Needed, 3,000 times a year: the pinion that drives a 36-tooth wheel (module 0.4, 25°, shift −0.4) at 4:1 in a greased servo gear train, on an axis 9.0 mm away. Heights run up from the top face of its lower bush: that bush has a 2.0 mm bore from −2.5 to 0, chamfered 0.2 mm at both ends, an equal one sits from 5.95 to 8.45, and the driven wheel lies between 2.9 and 5.8. A driving wheel with a 4.0 mm hole, toothed to match the pinion, is pressed on from below and occupies 0.3 to 2.6; it brings 0.6 N m at stall and up to 1,700 rpm, and the upper bush then carries about 240 N.

A 4:1 ratio into 36 teeth means nine, and nine teeth at 25° would be undercut without correction. A shift of +0.4 avoids that and thickens the roots.

The root circle is only 2.9 mm, so a bore for a separate pin would leave almost no rim. The teeth are therefore cut on the shaft itself, in 16MnCr5, case-hardened. The ground journals are 1.985 mm across and 2.3 long, for 0.015 mm of play. At 240 N, about 1.2 mm from the shoulder, the upper one bends at roughly 370 MPa, so each journal meets its shoulder in a 0.2 mm fillet.

The toothed body is 5.8 mm long, which leaves 0.15 mm of end play between the bushes. Over its lower 2.6 mm the teeth are turned and ground down to 4.03 mm. The driving wheel presses onto this stub, 0.03 mm tight, and the step above it is where the wheel seats.

The model, in build123d:

```python
"""Second pinion."""

import math
from typing import NamedTuple
from build123d import *

SMALL_LEAD_IN = 0.2


class Teeth(NamedTuple):
    """Involute spur teeth; shift and addendum are in modules, and the play comes off every tooth."""

    module: float
    count: int
    shift: float
    angle: float
    play: float
    addendum: float = 1

    @property
    def pitch_r(self):
        return self.module * self.count / 2

    @property
    def tip_r(self):
        return self.pitch_r + self.module * (self.addendum + self.shift)

    @property
    def root_r(self):
        return self.pitch_r + self.module * (self.shift - 1.25)


def stage(module, counts, shift, angle, play, short_tip):
    """A pinion, whose short tip keeps a land on its teeth, and its wheel."""
    return Teeth(module, counts[0], shift, angle, play, short_tip), Teeth(module, counts[1], -shift, angle, play)


PINION_2, WHEEL_3 = stage(0.4, (9, 36), 0.4, 25, 0.015, 0.9)
WHEEL_1_T, WHEEL_2_T, WHEEL_3_T, WHEEL_4_T = 0.9, 1.3, 2.9, 6
GEAR_GAP = 0.3
STUB_2_D = 4
STUB_PRESS = 0.03
REAR_BORE = 2
JOURNAL_PLAY = 0.015
JOURNAL_FILLET = 0.2
COLLAR_D = 3.9
NEST_FLOOR = 25.2
TOWER_TOP = 31.5
BUSH_PROUD = 0.2
WHEEL_1_Z = NEST_FLOOR + GEAR_GAP
WHEEL_2_Z = WHEEL_1_Z + WHEEL_1_T + GEAR_GAP
COLLAR_Z = WHEEL_2_Z + WHEEL_2_T
WHEEL_4_Z = COLLAR_Z + GEAR_GAP
WHEEL_4_TOP = WHEEL_4_Z + WHEEL_4_T
WHEEL_3_Z = WHEEL_4_TOP + GEAR_GAP
GEARS_TOP = WHEEL_3_Z + WHEEL_3_T
PINION_2_Z = TOWER_TOP + BUSH_PROUD


class PinionShaft(NamedTuple):
    """A pinion on its own shaft. Lengths run from the end of the stub: the near journal back from it, the rest on."""

    teeth: Teeth
    stub_d: float
    stub_l: float
    length: float
    journal_d: float
    near_l: float
    far_l: float
    collar_l: float = 0


SHAFT_2 = PinionShaft(PINION_2, STUB_2_D, WHEEL_4_TOP - PINION_2_Z, GEARS_TOP - PINION_2_Z, REAR_BORE - JOURNAL_PLAY, 2.3, 2.3)


def polar(r, angle):
    return r * math.cos(angle), r * math.sin(angle)


def flank(teeth, tip_r, start=0.35):
    """(radius, half the tooth's angle) up one flank, from start modules above the root to tip_r."""
    alpha = math.radians(teeth.angle)
    base_r, foot_r = teeth.pitch_r * math.cos(alpha), teeth.root_r + start * teeth.module
    thickness = teeth.module * (math.pi / 2 + 2 * teeth.shift * math.tan(alpha)) - teeth.play
    at_base = thickness / (2 * teeth.pitch_r) + math.tan(alpha) - alpha
    radii = [foot_r + (tip_r - foot_r) * k / 4 for k in range(5)]
    rolls = [math.acos(min(base_r / r, 1)) for r in radii]
    return [(r, at_base - math.tan(roll) + roll) for r, roll in zip(radii, rolls)]


def gear_outline(teeth):
    """Spur teeth with round roots; one tooth points along +x."""
    side, step = flank(teeth, teeth.tip_r), 2 * math.pi / teeth.count
    (foot_r, foot), (tip_r, tip) = side[0], side[-1]
    with BuildSketch() as outline:
        with BuildLine():
            for at in (k * step for k in range(teeth.count)):
                Spline(*[polar(r, at - half) for r, half in side])
                ThreePointArc(polar(tip_r, at - tip), polar(tip_r, at), polar(tip_r, at + tip))
                Spline(*[polar(r, at + half) for r, half in reversed(side)])
                ThreePointArc(polar(foot_r, at + foot), polar(teeth.root_r, at + step / 2), polar(foot_r, at + step - foot))
        make_face()
    return outline.sketch


def stub_and_teeth(teeth, stub_d, stub_l, length):
    """Teeth from z = 0, turned down over stub_l, where the wheel is pressed on."""
    stub_r = (stub_d + STUB_PRESS) / 2
    with BuildPart() as part:
        with BuildSketch(Plane.XZ):
            Polygon(
                (0, 0), (stub_r - SMALL_LEAD_IN, 0), (stub_r, SMALL_LEAD_IN), (stub_r, stub_l),
                (teeth.tip_r + 1, stub_l), (teeth.tip_r + 1, length), (0, length), align=None,
            )
        revolve(axis=Axis.Z)
        extrude(gear_outline(teeth), length, dir=(0, 0, 1), mode=Mode.INTERSECT)
    return part.part


shaft = SHAFT_2

r, shoulder = shaft.journal_d / 2, shaft.length + shaft.collar_l
collar_r = COLLAR_D / 2 if shaft.collar_l else r + 2 * JOURNAL_FILLET
with BuildPart() as part:
    with BuildSketch(Plane.XZ) as half:
        Polygon(
            (0, -shaft.near_l), (r, -shaft.near_l), (r, 0), (collar_r, 0),
            (collar_r, shoulder), (r, shoulder), (r, shoulder + shaft.far_l), (0, shoulder + shaft.far_l), align=None,
        )
        corners_of_journals = half.vertices().group_by(Axis.X)[1].sort_by(Axis.Y)
        fillet(corners_of_journals[1:3], JOURNAL_FILLET)
    revolve(axis=Axis.Z)
    chamfer(part.edges().group_by(Axis.Z)[0] + part.edges().group_by(Axis.Z)[-1], SMALL_LEAD_IN)
    add(stub_and_teeth(shaft.teeth, shaft.stub_d, shaft.stub_l, shaft.length))

result = part.part
```
